We need the upright that divides the back of a machine cabinet into two bays. It is part of a welded, painted frame and stands indoors. Heights are from its foot; its top is at 1938 mm.

- Horizontal 60 × 60 mm rails meet both sides, centred at 30 and 1908 mm.
- Two 40 mm square rails that carry the electrical plate meet its front face at 375 and 1745 mm, 10 mm right of the centre line. A 40 mm square roof member meets the same face at 1918 mm, on the centre line. Together they bring about 600 N.
- Sheet panels lap on to its rear face from both sides. Their M5 screws lie 12 mm either side of the centre line: on the left bay's side at 105 and 355 mm, on the right bay's at 225, 805, 1135 and 1715 mm.

The panels come off for service from outside, with no access to the back of the screws. The screws also earth the panels to the frame; those of the right bay carry mains parts. We make 20 a year.

Rails of 60 mm meet both sides, so a 60 × 60 mm hollow section gives flush welds. It also leaves each panel 30 mm of face to lap on.

The load hardly matters: 600 N on about 1,040 mm² of steel is under 1 MPa. The threads set the wall. Nobody can hold a nut inside a closed tube, so the M5 holes are tapped straight into it. A 5 mm wall gives 5 / 0.8 = 6 turns; a 3 mm wall would give fewer than four.

The post is S235 tube sawn to 1938 mm, with six holes drilled and tapped in a jig in the rear face only. The two columns of holes differ because the panels on either side do. It is welded into the frame and powder coated with it, the six threads plugged: paint in them would jam the screws and could leave the panels unearthed.

The part in build123d (millimetres):

```python
"""Middle rear post."""

from build123d import *

def pair(half):
    return (-half, half)


UP = (0, 0, 1)
DOWN = (0, 0, -1)
RIGHT = (1, 0, 0)
REAR = (0, 1, 0)
UNDER = (Align.CENTER, Align.CENTER, Align.MAX)
SILL_Z = 105
ROOF_Z = 2045
ROOF_T = 2
FRAME_TOP = ROOF_Z - ROOF_T
POST = 60
REAR_POST_WALL = 5
LAP_SCREW = 18
SERVICE_SCREW_ZS = (210, 460)
MAINS_SCREW_ZS = (330, 910, 1240, 1820)


def at(x, y, z, way=UP, turn=0):
    """A place whose own z looks along way; on upright faces its own y is up."""
    x_dir = RIGHT if way in (UP, DOWN) else Vector(UP).cross(Vector(way))
    return Location(Plane((x, y, z), x_dir, way)) * Rot(0, 0, turn)


def drill(mouths, d, depth, way=UP):
    """Holes into the face that looks along way."""
    with Locations(*[at(*mouth, way) for mouth in mouths]):
        Cylinder(d / 2, depth, align=UNDER, mode=Mode.SUBTRACT)


def box_tube(wide, high, wall, length):
    """A cold-formed hollow section along z."""
    with BuildPart() as tube:
        with BuildSketch():
            RectangleRounded(wide, high, 2 * wall)
            RectangleRounded(wide - 2 * wall, high - 2 * wall, wall, mode=Mode.SUBTRACT)
        extrude(amount=length)
    return tube.part


left_taps = SERVICE_SCREW_ZS
right_taps = MAINS_SCREW_ZS
low = SILL_Z
high = FRAME_TOP

with BuildPart() as post:
    add(box_tube(POST, POST, REAR_POST_WALL, high - low))
    drill([(x, POST / 2, z - low) for x, heights in zip(pair(POST / 2 - LAP_SCREW), (left_taps, right_taps)) for z in heights], 5, REAR_POST_WALL, REAR)

result = post.part
```
